Design the plate that joins a camera to its servo's case. Datum: tilt axis and yoke's mid-plane.

In front is a 28 x 28 x 9.3 mm camera without screw holes, centred 11.6 mm above the axis and 1.2 mm toward the pin. It weighs up to 20 g and comes out by hand. Its flat lead, three 0.9 mm cores, needs strain relief. It leaves from a plug under the camera, 4.5 mm wide and 2.8 mm deep, centred 9.5 mm from the mid-plane, away from the pin.

Behind, the servo's shaft lies on the axis; its case is up to 12.6 x 23 mm. Its tabs have 2.2 mm holes 19.4 mm above and 8.6 mm below the axis, and seat 4.1 mm from the mid-plane, away from the pin. Stall torque: 0.18 N m.

A fixed 4.3 mm pin runs from its collar, 16.8 mm out, to 18.9 mm. The yoke's walls stand 14.7 to 16.5 mm out on both sides; they round the axis at 5 mm, run back from there, and go down with their front edge 5.1 mm behind the axis. Away from the pin, a rim round the servo's horn reaches 18.7 mm. The plate tilts from straight down to 60 degrees up.

Within 6 mm of the mid-plane, keep it inside a 12.2 mm radius below the axis. Dry use, hard knocks, 100,000 a year.

With no holes in the camera, I hold it by two hooks, 14 mm wide and 1 mm thick, between two lips 28.2 mm apart. Each hook yields 1.3 mm at 9.4 mm from the plate, a strain of 1.5 x 1.3 / 9.4² = 2.2 %. That suits PA6 and is more than ABS is often allowed.

The plate is 1.8 mm thick, and its back lies 6.3 mm ahead of the axis, which admits the widest servo. Two posts take the tabs. Across their 28 mm pitch, stall gives 0.18 / 0.028 = 6.4 N on each. A three-sided seat in each post keeps an M2 nut from turning, so one screwdriver is enough.

The ear has a 4.6 mm bore and starts 17.4 mm out, 0.6 mm clear of the collar. Two small prongs below grip the camera's lead.

Injection moulded, it has slots through which core blades form the barbs; only the cross holes need side cores.

CAD program (build123d, mm):

```python
"""Camera plate. The origin is on the tilt axis, in the yoke's mid-plane; x runs toward the pin, y up and z forward."""

import math
from build123d import *

DRAFT = 0.6
SLOPE = math.tan(math.radians(DRAFT))
ROOT_R = 0.4
MARK_D, MARK_DEPTH = 4.4, 0.1  # ejector pin marks
SHAFT_OFFSET = 5.4  # from the middle of the case
TAB_Z = 17.2
TAB_PITCH = 28
SPLINE_TOP = 30.2
HORN_FLOOR = 1.6
M2_CLEAR = 2.2
NUT_AF = 4
WALL_IN = 14.7
WALL_T = 1.8
WALL_OUT = WALL_IN + WALL_T
RIM_H = 2.2
RIM_TOP = WALL_OUT + RIM_H  # outer face of the horn on the servo's shaft, flush with the yoke's rim
PIVOT_D = 4.6
COLLAR_H = 0.3
END_PLAY = 0.6
CAMERA = 28
CAMERA_T = 9.3
FRONT_EDGE_R = 1
PLATE_W, PLATE_TOP, PLATE_R = 36, 28.2, 8
SHOULDER_Y, TONGUE_W, TONGUE_END = 1.2, 25, -8.5
PLATE_BACK, PLATE_T = 6.3, 1.8
PLATE_FRONT = PLATE_BACK + PLATE_T
EAR_IN, EAR_T, EAR_R, EAR_TOP = WALL_OUT + COLLAR_H + END_PLAY, 1.8, 4.3, 15.2
PLATE_X = EAR_IN + EAR_T - PLATE_W / 2
LENS_Y = 11.6
CAMERA_PLAY, ROOT_PLAY = 0.2, 0.2  # between the lips; beside each hook's root
PINCH, HOOK_GAP, BARB_SLOPE = 0.5, 0.1, 35
CLIP_W, CLIP_T, HOOK, HOOK_L, SLOT_W, SLOT_L = 14, 1, 0.9, 2.8, 2.6, 15.4
HOOK_X = CAMERA / 2 + HOOK_GAP - PINCH  # the inner face, where the barb begins
HOOK_LEAN = CAMERA / 2 + ROOT_PLAY - HOOK_X
BARB_RISE = HOOK * math.tan(math.radians(BARB_SLOPE))
HOOK_H = CAMERA_T - FRONT_EDGE_R + (FRONT_EDGE_R - (FRONT_EDGE_R + HOOK_GAP) * math.sin(math.radians(BARB_SLOPE))) / math.cos(math.radians(BARB_SLOPE))  # the spread barb lies on the camera's edge
LIP_T, LIP_H, TOP_LIP_W, LOW_LIP_W, LOW_LIP_X = 1.3, 2.8, 14.6, 6.5, -1.5
POST_T, POST_R, POST_TOP, POST_KNEE = 2.8, 2.2, 26.4, 3
NUT_SEAT, NUT_PLAY, NUT_SHOULDER = 1, 0.05, 1.1  # a seat in each post keeps its nut from turning
CAMERA_LEAD_D, LEAD_PINCH = 0.9, 0.3  # each of three cores; the clip's barbs close to this much under the lead's width
NOTCH_X, NOTCH_W, NOTCH_L = 10, 3.4, 3.6  # lead clip
NOTCH_MOUTH = 3 * CAMERA_LEAD_D - LEAD_PINCH
PRONG_Y, PRONG_W, PRONG_T, PRONG_H, PRONG_HOOK, PRONG_LEAD = -6, 2, 1.1, 2.8, (NOTCH_W - NOTCH_MOUTH) / 2, 1.2
TILT_SERVO_Y = SPLINE_TOP + HORN_FLOOR - RIM_TOP
POST_X = TILT_SERVO_Y - TAB_Z
NUT_X = POST_X + POST_T - NUT_SEAT
POSTS_Y = (SHAFT_OFFSET + TAB_PITCH / 2, SHAFT_OFFSET - TAB_PITCH / 2)
UP = (Align.CENTER, Align.CENTER, Align.MIN)


def tangent(centre, radius, point, side):
    """Where a line from a point touches a circle; side is 1 or -1."""
    ray = Vector(point) - Vector(centre)
    touch = Vector(centre) + ray.normalized().rotate(Axis.Z, side * math.degrees(math.acos(radius / ray.length))) * radius
    return touch.X, touch.Y


def prism(plane, points, reach):
    """A polygon on a plane, drawn out by reach to both sides."""
    with BuildPart() as bar:
        with BuildSketch(plane):
            Polygon(*points, align=None)
        extrude(amount=reach, both=True)
    return bar.part


def slab(x, thick):
    """The drafted thickness of a lug that stands back from the plate, from x to x + thick at its root."""
    lean = 2 * PLATE_BACK * SLOPE
    return prism(Plane.XZ, [(x, PLATE_BACK), (x + lean, -PLATE_BACK), (x + thick - lean, -PLATE_BACK), (x + thick, PLATE_BACK)], PLATE_W)


def lug(x, thick, y, radius, low, high, knee=0):
    """A lug behind the plate: round about its hole at the height y, and from low to high at its root. It keeps its full width as far as knee."""
    feet = [(low, PLATE_BACK), (high, PLATE_BACK)]
    if knee:
        feet.insert(0, (y - radius + knee * SLOPE, knee))
    with BuildPart() as part:
        with BuildSketch(Plane.YZ.offset(x)):
            with BuildLine():
                ends = tangent((y, 0), radius, feet[0], 1), tangent((y, 0), radius, feet[-1], -1)
                Polyline(ends[1], *feet[::-1], ends[0])
                ThreePointArc(ends[0], (y, -radius), ends[1])
            make_face()
        extrude(amount=thick)
        add(slab(x, thick), mode=Mode.INTERSECT)
    return part.part


def hook(x, side, y, wide, thick, high, barb, lead, lean, rise):
    """A springy arm on the plate's front, which leans in by lean. At high its inner face is at x, and its barb points toward -side and climbs by rise."""
    root, catch, tip = PLATE_BACK, PLATE_FRONT + high, PLATE_FRONT + high + lead
    back, outer = lean * (catch - root) / high, thick - lead * SLOPE
    section = [(back, root), (back + thick, root), (thick, catch), (outer, tip), (outer - 0.5, tip), (0.01 - barb, catch + rise + 0.2), (-barb, catch + rise), (0, catch)]
    taper = (tip - root) * SLOPE
    with BuildPart() as arm:
        add(prism(Plane.XZ.offset(-y), [(x + side * u, z) for u, z in section][::side], wide))
        add(prism(Plane.YZ.offset(x), [(y - wide / 2, root), (y + wide / 2, root), (y + wide / 2 - taper, tip), (y - wide / 2 + taper, tip)], 2 * thick + barb), mode=Mode.INTERSECT)
    return arm.part


def hook_room(x, side, y, wide, long, high, barb, lean, rise):
    """The slot beside an arm's root, carried up to the underside of its barb."""
    root, catch, top = PLATE_BACK, PLATE_FRONT + high, PLATE_FRONT + high + rise
    back, taper = lean * (catch - root) / high, (top - root) * math.tan(math.radians(3))
    section = [(back - wide, root), (back, root), (0, catch), (-barb, top), (back - wide + taper, top)]
    with BuildPart() as room:
        add(prism(Plane.XZ.offset(-y), [(x + side * u, z) for u, z in section][::side], long))
        add(prism(Plane.YZ.offset(x), [(y - long / 2, root), (y + long / 2, root), (y + long / 2 - taper, top), (y - long / 2 + taper, top)], 2 * wide), mode=Mode.INTERSECT)
    return room.part


def barb_rooms():
    """The slots under the two camera hooks, and the notch under the barbs of the lead clip."""
    with BuildPart() as rooms:
        for side in (1, -1):
            add(hook_room(PLATE_X + side * HOOK_X, side, LENS_Y, SLOT_W, SLOT_L, HOOK_H, HOOK, HOOK_LEAN, BARB_RISE))
            add(hook_room(NOTCH_X + side * NOTCH_W / 2, side, PRONG_Y, NOTCH_W / 2 + 0.5, NOTCH_L, PRONG_H, PRONG_HOOK, PRONG_H * SLOPE, 0))
        with BuildSketch(Plane.XY.offset(PLATE_BACK)):
            with Locations((NOTCH_X, TONGUE_END)):
                Rectangle(NOTCH_MOUTH, 2 * (PRONG_Y - TONGUE_END))
        extrude(amount=PLATE_T + 0.5, taper=3)
    return rooms.part


def nut_seats():
    """Three sides of a hexagon in the inner face of each post, open toward the post's tip."""
    flat, lean = NUT_AF / 2 + NUT_PLAY, math.tan(math.radians(30))
    side = [(2 * NUT_AF, -NUT_AF), (2 * NUT_AF, NUT_SHOULDER), ((2 * flat - NUT_SHOULDER) * lean, NUT_SHOULDER), (flat * lean, flat)]
    with BuildPart() as seats:
        with BuildSketch(Plane.YZ.offset(NUT_X)):
            with Locations(*[(y, 0) for y in POSTS_Y]):
                Polygon(*side, *[(-y, z) for y, z in side[::-1]], align=None)
        extrude(amount=NUT_SEAT)
    return seats.part


def plate_mark():
    with BuildPart() as mark:
        with Locations((PLATE_X + 11, PLATE_TOP - 6, PLATE_BACK)):
            Cylinder(MARK_D / 2, MARK_DEPTH, align=UP)
    return mark.part


with BuildPart() as plate:
    with BuildSketch(Plane.XY.offset(PLATE_BACK)) as outline:
        with Locations((PLATE_X, SHOULDER_Y)):
            Rectangle(PLATE_W, PLATE_TOP - SHOULDER_Y, align=(Align.CENTER, Align.MIN))
            Rectangle(TONGUE_W, SHOULDER_Y - TONGUE_END, align=(Align.CENTER, Align.MAX))
        fillet(outline.vertices().group_by(Axis.Y)[-1], PLATE_R)
        fillet(outline.vertices().group_by(Axis.Y)[0], 0.8)
    extrude(amount=PLATE_T)
    draft(plate.faces().filter_by(Plane.XY, reverse=True), Plane.XY.offset(PLATE_BACK), DRAFT)
    fillet(plate.edges().group_by(Axis.Z)[-1].filter_by_position(Axis.Y, SHOULDER_Y + 1, PLATE_TOP + 1), 0.4)
    # camera hooks and the lead clip
    for side in (1, -1):
        add(hook(PLATE_X + side * HOOK_X, side, LENS_Y, CLIP_W, CLIP_T, HOOK_H, HOOK, HOOK_L, HOOK_LEAN, BARB_RISE))
        add(hook(NOTCH_X + side * NOTCH_W / 2, side, PRONG_Y, PRONG_W, PRONG_T, PRONG_H, PRONG_HOOK, PRONG_LEAD, PRONG_H * SLOPE, 0))
        fillet(plate.edges().sort_by_distance((PLATE_X + side * (HOOK_X + HOOK_LEAN + CLIP_T), LENS_Y, PLATE_FRONT))[0], 2 * ROOT_R)
    add(barb_rooms(), mode=Mode.SUBTRACT)
    # lips above and below the camera
    with BuildSketch(Plane.XY.offset(PLATE_FRONT)):
        for x, side, wide in ((PLATE_X, 1, TOP_LIP_W), (LOW_LIP_X, -1, LOW_LIP_W)):
            with Locations((x, LENS_Y + side * (CAMERA + CAMERA_PLAY + LIP_T) / 2)):
                Rectangle(wide, LIP_T)
    extrude(amount=LIP_H, taper=DRAFT)
    fillet(plate.edges().filter_by(Axis.X).filter_by_position(Axis.Z, PLATE_FRONT + LIP_H - 0.01, PLATE_FRONT + LIP_H + 0.01).filter_by(lambda e: e.length > LOW_LIP_W - 1), 0.4)
    # pivot ear and servo posts
    add(lug(EAR_IN, EAR_T, 0, EAR_R, SHOULDER_Y, EAR_TOP))
    add(lug(POST_X, POST_T, POSTS_Y[0], POST_R, POSTS_Y[0] - POST_R - 0.2, POST_TOP))
    add(lug(POST_X, POST_T, POSTS_Y[1], POST_R, TONGUE_END, POSTS_Y[1] + POST_R + 0.2, POST_KNEE))
    roots = [(POST_X + POST_T, y, PLATE_BACK) for y in (POSTS_Y[0], TONGUE_END + 1)]
    fillet([plate.edges().sort_by_distance(root)[0] for root in roots], 2 * ROOT_R)
    add(nut_seats(), mode=Mode.SUBTRACT)
    with Locations(Plane.YZ.offset(EAR_IN)):
        Cylinder(PIVOT_D / 2, EAR_T, align=UP, mode=Mode.SUBTRACT)
    with Locations(Plane.YZ.offset(POST_X)):
        with Locations(*[(y, 0) for y in POSTS_Y]):
            Cylinder(M2_CLEAR / 2, POST_T, align=UP, mode=Mode.SUBTRACT)
    add(plate_mark(), mode=Mode.SUBTRACT)

result = plate.part
```
